- Fixed half of a drone arm's folding hinge.
- Datum: arm axis at the hinge face; x outward, z up.
- Inboard: octagonal aluminium tube, 38 mm across flats, ending at x = -3. It has M2.5 threads in its top, bottom and side flats at x = -56 and -26.
- Moving half: turns 116° on an upright 5 mm bolt at (0, 33), with a knuckle 35.2 mm high. Its 34.9 mm barrel runs out along the axis to x = 45, and it fills the +y side round that.
- A hand-turned sleeve locks both halves: M46 x 3 from x = 12 to 27, then a cone from 42 mm across at x = 36, narrowing 1 in 4 on diameter. Nothing else may pass x = 9 there.
- A stowage clip, 35.8 mm high, turns on an upright M4 bolt at (-7, -30.5).
- A 10 mm cable bundle passes through.
- Load: 138 N upward at x = 434.
- Outdoors, wet; 12,000 a year.

The load bends the hinge with 60 N m. Glass-filled nylon carries that, and one moulding joins socket, lugs and tongue, which would otherwise take much milling. The thread is cut afterwards.

The moving half fills the +y side, so this half reaches out as a half-pipe on the other side, bored 35 mm to clear the barrel. It is 4.8 mm thick at its foot. If it carried the whole moment alone, it would see 22 MPa there and 58 N m / 1,880 mm³ = 31 MPa at the thread's root.

The socket takes 65 mm of tube. It opens from 38 to 39.4 mm for draft; epoxy fills that gap, and eight screws hold the joint. Behind it a 31 mm bore passes the cables.

Lugs hold both bolts above and below, and are about 5.7 mm thick there. Pockets up to 3 mm deep leave ribs, so that the lugs cool without sinking. The pivot hole is 5.05 mm, close on its bolt, since play there shows at the rotor.

The part in CadQuery (millimetres):

```python
"""Hinge root."""

import math
import cadquery as cq

DRAFT = 1
LEAST_DRAFT = 0.6
CLEAR = {2.5: 2.9, 3: 3.4, 4: 4.5, 5: 5.5}  # clearance holes
ROOT_AF = 38
ROOT_CORNER = 4
ROOT_SCREW = 2.5  # a full diameter of thread in the wall, tightened to 0.3 N m; the bore stays smooth for the leads
SOCKET_L, SOCKET_AF, SOCKET_END = 68, 45, 3
SOCKET_SCREWS = [(x, turn) for x in (-56, -26) for turn in (0, 90, 180, 270)]
PIVOT_Y = 33
PIVOT_D = 5.05
LUG_IN, LUG_OUT, LUG_REACH = 17.6, 24, 42
CLIP_AT = (-7, -30.5)
CLIP_PIVOT_D = 4.2
SOCKET_RIM, SOCKET_BOSS_D = 0.8, 15
TONGUE_BORE, TONGUE_D, TONGUE_TIP_D = 35, 42, 40
TONGUE_FOOT_D, TONGUE_FOOT, TONGUE_CONE, TONGUE_END, TONGUE_BEVEL = 44.6, 7, 36, 44, 1.2
LOCK_D = 46
LOCK_FROM = 12
LOCK_TO = 27


def tan(degrees):
    return math.tan(math.radians(degrees))


def polar(radius, degrees):
    return (radius * math.cos(math.radians(degrees)), radius * math.sin(math.radians(degrees)))


def both_sides(half):
    """A whole outline from its +x half, which runs from -y to +y of the sketch."""
    return half + [(-x, y) for x, y in reversed(half) if x]


def octagon(flats, corner):
    points = [polar(flats / 2 / math.cos(math.pi / 8), 22.5 + 45 * k) for k in range(8)]
    return cq.Sketch().polygon(points + points[:1]).vertices().fillet(corner).reset()


def turned(profile):
    """A solid of revolution about x from (radius, along) points."""
    points = [(along, radius) for radius, along in profile]
    return cq.Workplane("XZ").polyline(points).close().revolve(360, (0, 0, 0), (1, 0, 0))


def tongue_outline(waist):
    """Outside of the two tongues that the sleeve closes: thread, waist, cone and bevel."""
    land, crest, tip = TONGUE_D / 2, LOCK_D / 2, TONGUE_TIP_D / 2
    points = [(land, LOCK_FROM), (crest, LOCK_FROM + 2), (crest, LOCK_TO - 2), (land, LOCK_TO), (waist, LOCK_TO + 0.3), (waist, TONGUE_CONE - 1.3),
              (land, TONGUE_CONE - 1), (land, TONGUE_CONE), (tip + TONGUE_BEVEL / 8, TONGUE_END - TONGUE_BEVEL), (tip - TONGUE_BEVEL, TONGUE_END)]
    return points + [(0, TONGUE_END)]


def lug_face(y):
    """Height of a lug's drafted outer face."""
    return LUG_OUT - abs(y) * tan(LEAST_DRAFT)


def lug_gap(y):
    """Height of a lug's drafted inner face."""
    return LUG_IN + abs(y) * tan(LEAST_DRAFT)


def hinge_root_cores():
    """What the top slide forms: pockets between the lug's ribs, and the holes."""
    pockets = [[(-17, 37), (-17, 31.5), (-7.5, 33.5), (-7.5, 37)], [(-17, 29), (-17, 22), (-14.5, 20), (-6.5, 28.5), (-7.5, 31)],
               [(-12, 18.5), (-9.5, 16), (-3.5, 16), (-2, 25.5), (-4.5, 26.5)], [(-1, 16), (4.5, 16), (4.5, 26.5), (0.5, 25.5)],
               [(-17.5, 7), (-3.5, 7), (-3.5, 14), (-10.5, 14), (-17.5, 19)], [(-1, 1), (4.5, 1), (4.5, 14), (-1, 14)],
               [(-1, -19), (4.5, -14), (4.5, -1), (-1, -1)], [(-10.5, -25), (-3.5, -25), (-3.5, -7), (-10.5, -7)]]
    cores = (
        cq.Workplane("XY", origin=(0, 0, LUG_IN - 0.5))
        .pushPoints([(0, PIVOT_Y)]).circle(PIVOT_D / 2)
        .pushPoints([CLIP_AT]).circle(CLIP_PIVOT_D / 2)
        .pushPoints([(x, 0) for x, turn in SOCKET_SCREWS if turn == 0]).circle(CLEAR[ROOT_SCREW] / 2)
        .extrude(24)
    )
    for pocket in pockets:
        cores = cores.union(
            cq.Workplane("XY", origin=(0, 0, LUG_OUT - 3)).polyline(pocket).close().extrude(20).edges("|Z").fillet(0.8)
        )
    return cores


def hinge_root_socket():
    """Seat for the root tube, and the cable way behind it."""
    depth = SOCKET_L - SOCKET_END
    seat = (
        cq.Workplane("YZ", origin=(-SOCKET_L, 0, 0))
        .placeSketch(octagon(ROOT_AF + 2 * depth * tan(LEAST_DRAFT), ROOT_CORNER))
        .extrude(depth, taper=LEAST_DRAFT)
    )
    return seat.union(turned([(0, -SOCKET_END), (15.6, -SOCKET_END), (15.5, 0.5), (0, 0.5)]))


flat, side = SOCKET_AF / 2, SOCKET_AF / 2 * tan(22.5)
eave = flat - side * tan(DRAFT)
section = both_sides([(0, -flat), (side, -eave), (flat, -side), (flat, side), (side, eave), (0, flat)])
lug_plan = [(-12.5, -36), (-1.5, -36), (-1, -24), (6.5, -16), (7, 0), (6.5, 40), (-19.5, 40), (-20, 20), (-20.5, 0), (-13, -12)]
lug_side = [(y, lug_gap(y)) for y in (-LUG_REACH, 0, LUG_REACH)] + [(y, lug_face(y)) for y in (LUG_REACH, 0, -LUG_REACH)]

half = (
    cq.Workplane("YZ", origin=(-SOCKET_L, 0, 0))
    .polyline(section).close().extrude(SOCKET_L + 1)
    .edges("|X").edges("not(>Z or <Z)").fillet(8)
)
# rim round the mouth
half = half.faces("<X").wires().toPending().offset2D(SOCKET_RIM).extrude(3)

# round pads between the screws
pad_x = sum(x for x, _ in SOCKET_SCREWS) / len(SOCKET_SCREWS)
pad_top = SOCKET_BOSS_D / 2 - (1 + SOCKET_RIM) * tan(10)
pad = (
    cq.Workplane("XZ", origin=(pad_x, 0, 0))
    .polyline([(0, flat - 1), (SOCKET_BOSS_D / 2, flat - 1), (pad_top, flat + SOCKET_RIM), (0, flat + SOCKET_RIM)])
    .close()
    .revolve(360, (0, 0, 0), (0, 1, 0))
)
half = half.union(pad).union(pad.mirror("XY"))

# drafted end face of the socket
lean = 30 * tan(LEAST_DRAFT)
half = half.cut(
    cq.Workplane("XY").polyline([(lean, -30), (5, -30), (5, 30), (-lean, 30)]).close().extrude(30, both=True)
)

tongue = (
    turned([(0, -1), (TONGUE_FOOT_D / 2, -1), (TONGUE_FOOT_D / 2, TONGUE_FOOT + 0.5), *tongue_outline(TONGUE_D / 2)])
    .cut(cq.Workplane("YZ").circle(TONGUE_BORE / 2).extrude(TONGUE_END + 1, both=True))
    .cut(cq.Workplane("XY").box(100, 50, 100, centered=(True, False, True)))
)
half = half.union(tongue)

# lugs for the pivot and the clip
lug = (
    cq.Workplane("XY")
    .polyline(lug_plan).close().extrude(LUG_OUT + 1)
    .edges("|Z and (>Y or <Y)").fillet(5)
    .intersect(cq.Workplane("YZ").polyline(lug_side).close().extrude(30, both=True))
)
half = half.union(lug).union(lug.mirror("XY"))

cores = hinge_root_cores()
half = half.cut(hinge_root_socket()).cut(cores).cut(cores.mirror("XY"))
half = half.cut(
    cq.Workplane("XZ")
    .pushPoints([(x, 0) for x, turn in SOCKET_SCREWS if turn == 90])
    .circle(CLEAR[ROOT_SCREW] / 2)
    .extrude(SOCKET_AF, both=True)
)

result = half
```
